Traction reaches our hanging feed wagon through a vertical pin on top of a steel post. Please design this pin.

Measure from the post's top face. Downward, the post has a 20 mm bore, 30 mm deep. Upward, a PTFE-lined spherical bearing with a 20 mm bore in its ball sits around the pin; the ball is 16 mm wide with its centre at 14 mm. The ball must slide freely up and down the pin, because the wagon is weighed and no weight may hang here. If the main hanger breaks, the wagon and the pin drop 15 mm on to a safety chain, and the pin must still be in the ball afterwards.

Braking loads it with 2 kN sideways at the ball. It works in damp air with ammonia, without grease. Two per wagon make 120 a year.

A bare sliding surface that may neither rust nor be painted points to stainless 304.

The pin is 70 mm long. Its lower part, 20.04 mm across, is pressed into the post and needs no other fastening. Above the post it is 19.95 mm, which leaves the ball 0.05 mm to slide. The journal is turned first, then the end that is pressed in.

The length above the post comes from the broken hanger. The ball's upper face is at 22 mm, and a drop of 15 mm brings the pin's end that much closer. With the end at 40 mm and a 1 mm chamfer, 2 mm of full diameter still stand above the ball after the drop.

Bending is mild: 2,000 N × 14 mm = 28 N m at the post's face, or 36 MPa in a 20 mm pin. The chamfers lead it into post and ball.

The part in build123d (millimetres):

```python
"""Drag pin."""

from build123d import *

RUNNING_PLAY = 0.05
PRESS_FIT = 0.04
LINK_BALL = (20, 29, 16)
DRAG_PIN_IN = 30
DRAG_PIN_OUT = 40
BASE = (Align.CENTER, Align.CENTER, Align.MIN)


def outline(points, radius=0):
    """A flat outline, with its corners rounded."""
    turning = sum(a[0] * b[1] - a[1] * b[0] for a, b in zip(points, [*points[1:], points[0]]))
    with BuildSketch() as flat:
        Polygon(*(points if turning > 0 else points[::-1]), align=None)
        if radius:
            fillet(flat.vertices(), radius)
    return flat.sketch


def half_section(points):
    """Half the section of a turned piece, from (diameter, z) points."""
    return Plane.XZ * outline([(d / 2, z) for d, z in points])


def pin_section(d, start, end, edge=1):
    return half_section([(0, start), (d - 2 * edge, start), (d, start + edge), (d, end - edge), (d - 2 * edge, end), (0, end)])


def boss(d, start, end, mode=Mode.ADD):
    with Locations((0, 0, start)):
        Cylinder(d / 2, end - start, align=BASE, mode=mode)


with BuildPart() as pin:
    revolve(pin_section(LINK_BALL[0] - RUNNING_PLAY, -DRAG_PIN_IN, DRAG_PIN_OUT))
    boss(LINK_BALL[0] + PRESS_FIT, 1 - DRAG_PIN_IN, 0)

result = pin.part
```
